- Base of the rear floor rail of a travelling gamma camera; everything in that rail stands on it.
- Datum: x from the left cross wall, y from the front rail's face, z from the floor.
- Guide bar: x 90 to 2465, y 1282 to 1342. Its M8 levelling screws, at y 1293 and every 440 from x 220 to 2420, must reach the floor.
- Rail walls end at x 2495; a connector plate stands at x -273. Rail width: y 1255 to 1415.
- An energy chain lies over y 1362 to 1410. Its bracket takes M4 at x 1075, y 1374 and 1398.
- Transformer: M5 at x -241 and -89, y 1339. Joining plate: M5 at x -90 and -72, y 1264.
- Earth, M4: (-245, 1270), (-110, 1402), (50, 1290).
- Load from the bar: 7.2 kN down, 0.5 kN up. The floor is uneven concrete, grouted after levelling.
- 40 a year.

The grout carries the load, so this plate only has to tie the rail together and hold screws. I make it a plain rectangle, 2773 x 160, laser-cut from 6 mm S235, which welds to the bar and walls.

The uplift needs floor anchors, and the widest free strip lies under the chain. Six M8 countersunk anchors go in at y 1385, every 440 mm. Their heads sink 4.5 mm, which 6 mm of plate can take, so the chain runs over a flush surface.

Six M8 threads at y 1354 take set screws that level the plate behind the bar. At y 1293 the plate has 9 mm holes, so the bar's own screws pass through to the floor.

The small fittings screw into threads cut through the plate. An M5 gets more than seven turns in 6 mm, so no nuts are needed underneath, where the grout lies.

The model, in FreeCAD:

```python
"""Far sole."""

import FreeCAD as App
import Part
from FreeCAD import Vector


def grid(xs, ys):
    return [(x, y) for x in xs for y in ys]


def both(size, middle=0):
    return middle - size, middle + size


CLEARANCE = {3: 3.4, 4: 4.5, 5: 5.5, 6: 6.6, 8: 9, 10: 11, 12: 13.5}
SUNK_HEAD = 2.24  # ISO 10642, in diameters

CHAIN_W = 48

SOLE_T = 6
FAR_Y0 = 1255
FAR_Y1 = 1415
FAR_X1 = 2495
FAR_Y = (FAR_Y0 + FAR_Y1) / 2
FISH_X = -81
FISH_BOLTS = grid(both(9, FISH_X), [FAR_Y0 + 9])
INLET_X = -273
TRANSFORMER_D = 136
TRANSFORMER_BOLTS = grid(both(TRANSFORMER_D / 2 + 8, -165), [FAR_Y + 4])
SOLE_TAGS = [(-245, 1270), (-110, 1402), (50, 1290)]  # earth from the mains, on to the beam, and to the cover
ANCHOR_XS, JACK_XS = range(150, 2400, 440), range(220, 2500, 440)
ANCHORS = grid(ANCHOR_XS, [1385])  # flush, as the chain lies over them
SOLE_JACKS, BAR_JACKS = grid(JACK_XS, [1354]), grid(JACK_XS, [1293])
TRAVEL_CHAIN_Y = 1386
CHAIN_BOLTS = grid([1075], both(CHAIN_W / 2 - 12, TRAVEL_CHAIN_Y))


def bore(d, points):
    """Holes through the sole."""
    return [Part.makeCylinder(d / 2, SOLE_T + 2, Vector(x, y, -1)) for x, y in points]


def sink(d, points):
    """Seats of sunk heads, flush with the top of the sole."""
    head, hole = SUNK_HEAD * d / 2, CLEARANCE[d] / 2
    return [Part.makeCone(hole, head, head - hole, Vector(x, y, SOLE_T + hole - head)) for x, y in points]


sole = Part.makeBox(FAR_X1 - (INLET_X - 5), FAR_Y1 - FAR_Y0, SOLE_T, Vector(INLET_X - 5, FAR_Y0, 0))
sole = sole.cut(bore(CLEARANCE[8], ANCHORS))
sole = sole.cut(sink(8, ANCHORS))
sole = sole.cut(bore(5, FISH_BOLTS + TRANSFORMER_BOLTS))
sole = sole.cut(bore(4, SOLE_TAGS + CHAIN_BOLTS))
sole = sole.cut(bore(8, SOLE_JACKS))
sole = sole.cut(bore(CLEARANCE[8], BAR_JACKS))

result = sole
Part.show(result)
```
